Where a drone's leg meets its skid, two carbon tubes of 18 mm have to be joined at right angles. The skid's wall is 1.5 mm and the leg's 3 mm. The skid runs through, fore and aft, and stays in for good; the leg rises from its middle, starting 11 mm above the skid's axis, and must be replaceable. Rubber feet on the skid's ends hold its axis 14 mm above the ground, and nothing else may touch down. A level landing brings 590 N up through the skid, of which 552 N runs along the leg and 209 N across it, since the leg leans by 20.7 degrees. Mud and wet grass are normal, and 120 are needed a year.

Two crossing bores with a clamp on one of them are awkward to mill but simple to print, so the tee is PA12 from the powder printer, which also stands up to wet grass. The printer holds a bore of this size only to about 0.2 mm, though, and the lowest 6 mm of the leg's bore have no slit to give way. Printed to size, the bores could lose their gaps of 0.1 and 0.2 mm and refuse the tubes. So both are printed 0.5 mm under size and then cut to the sizes drawn, the leg's with a flat-ended cutter. The program draws the finished tee; with STOCK set to 0.5 it draws the print.

The skid is bonded in a bore of 18.2 mm, 60 mm long. The body round it is 22.5 mm across, so on rubber feet of 28 mm it would stay 2.75 mm off the ground at rest. A landing would use that up: with 295 N on each foot, 203 mm from the leg, a skid of 110 GPa and 2668 mm⁴ bends by up to 295 x 203³ / (3 x 110 000 x 2668) = 2.8 mm, and the rubber gives as well. So feet 34 mm across, in rubber of at least 60 Shore A, are asked of the landing gear's designer. They lift the skid's axis from 14 to 17 mm, which leaves 5.75 mm at rest and about 3 mm for the rubber to give. On a patch of about 20 x 15 mm, 295 N is 1 MPa, which presses 8 mm of such rubber, with a modulus of about 3.5 MPa, by 8 x 1 / 3.5 = 2.3 mm. The tee stays clear by about 0.6 mm. The leg stands on a floor in its own bore: 552 N on the tube's end of about 141 mm² is 4 MPa.

The upright is slit fore and aft from 17 mm above the skid's axis to its top at 34 mm, and the slit ends in a 2 mm round hole so that it doesn't tear. Two M3 screws through ears draw it onto the leg. Gussets 12 mm thick run from the skid's bore up to the ears and stiffen the corner fore and aft.

CAD program (build123d, mm):

```python
"""Skid tee. The skid is bonded in; the upright is slit fore and aft, and clamps the leg.
The origin is on the skid's axis; Y runs along the skid and Z up the leg, so Z leans 20.7 degrees from the vertical."""

from collections import namedtuple
from build123d import *

CLEAR = {2: 2.4, 2.5: 2.9, 3: 3.4, 4: 4.5, 5: 5.5}  # clearance holes
PITCH = {2: 0.4, 2.5: 0.45, 3: 0.5, 4: 0.7, 5: 0.8}
GLUE_GAP, CLAMP_GAP = 0.2, 0.1  # on the tube's diameter, in a bonded and in a slit seat
STOCK = 0  # left on both bores' diameters: 0 draws the finished tee, 0.5 its print, whose bores are then cut to size
LEG_D = 18
TEE_D, TEE_L, TEE_H, TEE_SCREW, TEE_EAR = 22.5, 60, 34, (13.5, 28), 7
TEE_RIB, TEE_SLIT = 6, 17  # half the gussets' thickness, and the height at which the slit ends
SIDES = (1, -1)
Drilled = namedtuple("Drilled", "at along d depth tap sink ream", defaults=(0, 0, False))


def aim(at, way):
    """A place whose z axis points along way."""
    return Plane(at, z_dir=way).location


def rod(a, b, d):
    a, b = Vector(a), Vector(b)
    return Solid.make_cylinder(d / 2, (b - a).length, Plane(a, z_dir=b - a))


def slab(x, y, z):
    """A block between two limits on each axis."""
    return Solid.make_box(x[1] - x[0], y[1] - y[0], z[1] - z[0], Plane((x[0], y[0], z[0])))


def outline(points, plane=Plane.XY):
    face = Face(Wire.make_polygon(points))
    return plane * (face if face.normal_at().Z > 0 else -face)


def about_z(*points):
    """Half a section, (radius, z), to revolve about Z."""
    return outline(points, Plane.XZ)


def drill(holes):
    """Takes the holes out of the part that is being built; a tapped hole's core runs on to its depth, and ends in the drill's point."""
    for h in holes:
        core = (h.d - PITCH[h.d] if h.tap else h.d) / 2
        points = [(0, 0), (h.sink / 2, 0), (h.d / 2, (h.sink - h.d) / 2)] if h.sink else [(0, 0), (h.d / 2, 0)]
        points += [(h.d / 2, h.tap), (core, h.tap)] if 0 < h.tap < h.depth else []
        points += [(h.d / 2 if h.tap >= h.depth else core, h.depth), (0, h.depth + 0.6 * core)]
        add(aim(h.at, h.along) * Solid.revolve(about_z(*points), 360, Axis.Z), mode=Mode.SUBTRACT)


def cut(*shapes):
    add(list(shapes), mode=Mode.SUBTRACT)


LEG_START = LEG_D / 2 + 2
LEG_BORE = LEG_D + CLAMP_GAP

y, z = TEE_SCREW
with BuildPart() as part:
    add([rod((0, -TEE_L / 2, 0), (0, TEE_L / 2, 0), TEE_D), rod((0, 0, 0), (0, 0, TEE_H), TEE_D + 0.5)])
    extrude(outline([(-28, 5), (28, 5), (28, 11), (17, z), (-17, z), (-28, 11)], Plane.YZ), TEE_RIB, both=True)  # gussets
    with BuildSketch(Plane.YZ):
        with Locations((0, z)):
            SlotCenterToCenter(2 * y, 9)
    extrude(amount=TEE_EAR, both=True)
    cut(rod((0, -TEE_L, 0), (0, TEE_L, 0), LEG_D + GLUE_GAP - STOCK), rod((0, 0, LEG_START), (0, 0, TEE_H), LEG_BORE - STOCK), slab((-0.6, 0.6), (-30, 30), (TEE_SLIT, TEE_H)))
    cut(rod((0, -30, TEE_SLIT), (0, 30, TEE_SLIT), 2))  # round end of the slit
    drill([Drilled((TEE_EAR, i * y, z), (-1, 0, 0), CLEAR[3], 2 * TEE_EAR + 1) for i in SIDES])

result = part.part
```
